Each ear of a robot's ball-shaped head shows a glowing ring round a plain cap, and this part makes the ring; two per robot, 6,000 a year. Measure outward along the ear axis from the head's centre. The head has a radius of 92 mm. Its recess is 67 mm across at the floor and 67.4 mm at the mouth, with the floor at 73 mm, a 14 mm hole for a lead in the middle and two 1.7 mm pilot holes at 17 mm to each side. A round board, 46 mm across and 1.6 mm thick, carries the lights and shares these two screws, which are 2.2 × 9.5 mm. The cap is 54.8 mm across. In line with the screws it has two hooks 6 mm wide, with outer faces 27.15 mm from the axis, and they must catch at 75.7 mm. Children will touch the ear.

Light starts at a board deep in the recess and has to appear at the surface, outside the cap. A dish does this in one piece: the board lies on its floor, the wall rises round the cap, and the rim is what people see.

I mould it in translucent PC, which spreads the light and is tough enough to hold the cap's hooks. The floor is 1.5 mm thick and the wall about 2.1 mm. The rim is nearly 6 mm wide and about 3 mm thick. It follows the ball and stands 0.3 mm proud, with about 0.35 mm of room to the recess.

The two screws pass through board and floor together, so the ring needs no fixings of its own. The floor has a 14 mm hole for the lead.

Two openings at the foot of the wall take the hooks, with their catching edge at 75.7 mm. They run right through the floor, so the mould forms them without slides.

CAD program (CadQuery, mm):

```python
"""Ear ring. Light guide: a dish whose rim shows round the ear cap."""

import math
import cadquery as cq

SIDES = (-1, 1)  # the two sides of the ear's axis, along x
SMALL_CLEAR_D = 2.6
HOOK_W = 6
HEAD_R = 92
EAR_D = 67
EAR_CAP_D = 55
EAR_FLOOR = 73
EAR_SCREW_Y = 17
EAR_HOOK, EAR_CATCH = EAR_CAP_D / 2 - 0.35, EAR_FLOOR + 2.7

EAR_RISE = math.sqrt(HEAD_R ** 2 - (EAR_D / 2) ** 2)  # where the ear's rim lies on the ball


def ear_ball(less=0):
    """The ball in the frame of the ears: z runs outward, y up."""
    return cq.Workplane("XY").sphere(HEAD_R - less)


def ear_windows():
    """Openings in the ring's foot, in which the cap's hooks catch."""
    return (
        cq.Workplane("XY", origin=(0, 0, EAR_FLOOR - 1))
        .pushPoints([(s * (EAR_HOOK + 0.75), 0) for s in SIDES])
        .rect(5.5, HOOK_W + 0.8)
        .extrude(EAR_CATCH - EAR_FLOOR + 1)
    )


bore, outer, top = EAR_CAP_D / 2, EAR_D / 2 - 0.15, HEAD_R
screw_holes = (
    cq.Workplane("XY", origin=(0, 0, EAR_FLOOR - 1))
    .pushPoints([(s * EAR_SCREW_Y, 0) for s in SIDES])
    .circle(SMALL_CLEAR_D / 2)
    .extrude(3)
)
ring = (
    cq.Workplane("XZ")
    .polyline([
        (7, EAR_FLOOR),
        (bore + 2, EAR_FLOOR),
        (bore + 2.15, EAR_RISE - 1),
        (outer, EAR_RISE - 2.6),
        (outer, top),
        (bore + 0.1, top),
        (bore, EAR_RISE + 1.3),
        (bore, EAR_RISE - 1.6),
        (bore - 0.15, EAR_FLOOR + 1.5),
        (7, EAR_FLOOR + 1.5),
    ])
    .close()
    .revolve(360, (0, 0, 0), (0, 1, 0))
    .intersect(ear_ball(-0.3))
    .cut(screw_holes)
    .cut(ear_windows())
)

result = ring
```
